- Ring gear that turns a hollow sleeve in a painting robot's wrist, in grease.
- z counts along the sleeve's axis from a fixed datum.
- Pinion: 20 teeth, module 1.5, 20° pressure angle, 75 mm off the axis, teeth from z = 134 to 148 mm. Ratio 4:1.
- Sleeve: flat end at z = 102, 86 mm bore, 100 mm outside; threads there may be 8 mm deep.
- Three bearings need holding: two inner rings on the sleeve's outside end at z = 102, and an 86 mm outer ring in its bore ends at z = 100.
- Another gear surrounds the space behind: 107 mm bore, z = 103 to 132. A third gear starts at z = 150.
- A turning tube inside, 78 mm across.
- Torque 78 N m rated, 160 N m peak, at 430°/s.
- 300 a year.

The teeth have to stand 33 mm beyond the sleeve's end, past the surrounding gear. So the piece is a long hub, 105 mm across, with a toothed rim only at its far end: 80 teeth, 12 mm wide, z = 135 to 147. The hub clears the outer gear by 1 mm all round, and its 81 mm bore clears the tube by 1.5 mm.

It is turned and hobbed from 42CrMo4, then hardened at the teeth. A 2 mm spigot, ground to size, centres it in the sleeve and holds the inner bearing. The shoulder beside it holds the outer pair's inner rings.

There is no room for large screws in a 12 mm wall, so twenty M3 on a 93 mm circle do the work, sunk 27 mm to keep them short. Tightened to 2 N m, they grip about 20 × 3,330 N × 0.08 × 0.0465 m = 248 N m, above the 160 N m peak.

CAD program (CadQuery, mm):

```python
"""Bend gear."""

import math
import cadquery as cq

MODULE, PRESSURE_ANGLE = 1.5, 20  # all spur gears
WRIST_BACKLASH = 0.12
FIT = 0.015
WRIST_WHEEL = 80
GEAR_PLANE, GEAR_WIDTH = 135, 12


def polar(r, a):
    return r * math.cos(math.radians(a)), r * math.sin(math.radians(a))


def involute(pitch_r, r):
    """The angle by which a flank at radius r lies back from where it crosses the pitch circle."""
    base_r = pitch_r * math.cos(math.radians(PRESSURE_ANGLE))
    a, b = (math.acos(min(base_r / v, 1)) for v in (r, pitch_r))
    return math.tan(a) - a - math.tan(b) + b


def tip_r(teeth):
    return MODULE * (teeth / 2 + 1)


def spur_gear(teeth, z0, z1, backlash):
    pitch_r = MODULE * teeth / 2
    half = (math.pi * MODULE - backlash) / 4 / pitch_r
    flank = [
        (r, math.degrees(half - involute(pitch_r, r) + flare / r))
        for r, flare in (
            (pitch_r - 1.25 * MODULE, 0.15),
            (pitch_r - 0.8 * MODULE, 0),
            (pitch_r, 0),
            (tip_r(teeth), 0),
        )
    ]
    rim = cq.Workplane("XY", origin=(0, 0, z0))
    for k in range(teeth):
        a = k * 360 / teeth
        p = [polar(r, a + way * w) for way in (-1, 1) for r, w in flank[::-way]]
        rim = rim.lineTo(*p[0]) if k else rim.moveTo(*p[0])
        rim = (
            rim.lineTo(*p[1])
            .threePointArc(p[2], p[3])
            .lineTo(*p[4])
            .threePointArc(p[5], p[6])
            .lineTo(*p[7])
        )
    return rim.close().extrude(z1 - z0)


spigot = (
    cq.Workplane("XY", origin=(0, 0, 100))
    .circle(43 - FIT)
    .extrude(2)
    .edges("<Z")
    .chamfer(0.3)
)
hub = cq.Workplane("XY", origin=(0, 0, 102)).circle(52.5).extrude(GEAR_PLANE - 102)
wheel = spur_gear(WRIST_WHEEL, GEAR_PLANE, GEAR_PLANE + GEAR_WIDTH, WRIST_BACKLASH)

result = (
    wheel.union(hub)
    .union(spigot)
    .faces(">Z")
    .workplane(origin=(0, 0, 0))
    .hole(2 * 40.5)
    .edges(cq.selectors.NearestToPointSelector((0, 0, GEAR_PLANE + GEAR_WIDTH)))
    .chamfer(0.5)
    .faces(">Z")
    .workplane(origin=(0, 0, 0))
    .polarArray(46.5, 0, 360, 20)
    .cboreHole(3.4, 6, 27)
)
```
